Two walls a year are needed to steer 178 mm foam balls from the opening in a robot's bumper into a narrower lane. Each begins at the lane's edge, 184 mm from the robot's middle and 2 mm off its centre line, and runs outward at 48 degrees to the driving direction, to the edge of the opening 210 mm off the centre line, inside a frame that ends at 381 mm. It stands on a sill, where a ball's centre is 89 mm above the wall's foot. A bracket behind it, 20 mm high, backs it from 41 to 146 mm from the inner end and takes M4 screws 71 and 115 mm from that end, 12 mm above the foot. Balls of 140 g strike it at up to 4.5 m/s, and flexible cords brush past.

The wall should give when a ball strikes it and then spring back, so I use 2 mm polycarbonate, which bends without shattering. It is a flat piece cut on a router, holes included, so two walls need no tooling. A laser would char polycarbonate and could set it alight.

Its length of 280 mm at 48 degrees runs 187 mm outward and 208 mm sideways. It ends at the opening's edge, 10 mm inside the frame. The height is 128 mm, so a ball with its centre at 89 mm meets the sheet 39 mm below the top edge and doesn't ride over.

Two 4.5 mm holes near the foot fix it to the bracket. The 134 mm beyond the bracket stay free to flex. The lower edge runs straight for 170 mm and then rises to half height at the outer end. The upper corners have 25 mm radii, so passing cords don't snag on them.

CAD program (build123d, mm):

```python
"""Funnel wall."""

from math import cos, radians, sin
from build123d import *

CLEAR_SHEET = 2
CLEAR = {3: 3.4, 4: 4.5, 5: 5.5, 6: 6.6}
SILL_IN = 254
SILL_CREST = 268
SILL_X = (SILL_IN + SILL_CREST) / 2
FUNNEL = (280, 128, 170)
FUNNEL_FEET = (-37.5, 37.5)
FUNNEL_BOLTS = (-22, 22)
FUNNEL_ROW = 12
FUNNELS = {1: ((-184, 2), 132), -1: ((-175, -184), 200)}  # where the front wall of each side starts, and its heading


def rounded(points, radius=0):
    """A polygon's face; a third number gives that corner its own radius."""
    area = sum(a[0] * b[1] - b[0] * a[1] for a, b in zip(points, points[1:] + points[:1]))
    face = Face(Wire.make_polygon([p[:2] for p in (points if area > 0 else points[::-1])]))
    for p in points:
        if r := p[2] if len(p) > 2 else radius:
            face = face.fillet_2d(r, [face.vertices().sort_by_distance((*p[:2], 0))[0]])
    return face


def holes(points, d):
    """Round holes in the open sketch."""
    with Locations(*points):
        Circle(d / 2, mode=Mode.SUBTRACT)


def funnel_middle(s):
    """How far along its wall a funnel's angle lies, with its outer foot on the sill."""
    (x, _), turn = FUNNELS[s]
    return (-SILL_X - x - s * (FUNNEL_ROW + CLEAR_SHEET) * sin(radians(turn))) / cos(radians(turn)) - FUNNEL_FEET[1]


def funnel_wall(s, outline):
    """Steers balls from the bumper's opening into the lane."""
    with BuildPart() as wall:
        with BuildSketch():
            add(rounded(outline, 3))
            holes([(funnel_middle(s) + u, FUNNEL_ROW) for u in FUNNEL_BOLTS], CLEAR[4])
        extrude(amount=CLEAR_SHEET)
    return wall.part


length, height, foot = FUNNEL

result = funnel_wall(1, [(0, 0), (foot, 0, 10), (length, height / 2, 10), (length, height, 25), (0, height, 25)])
```
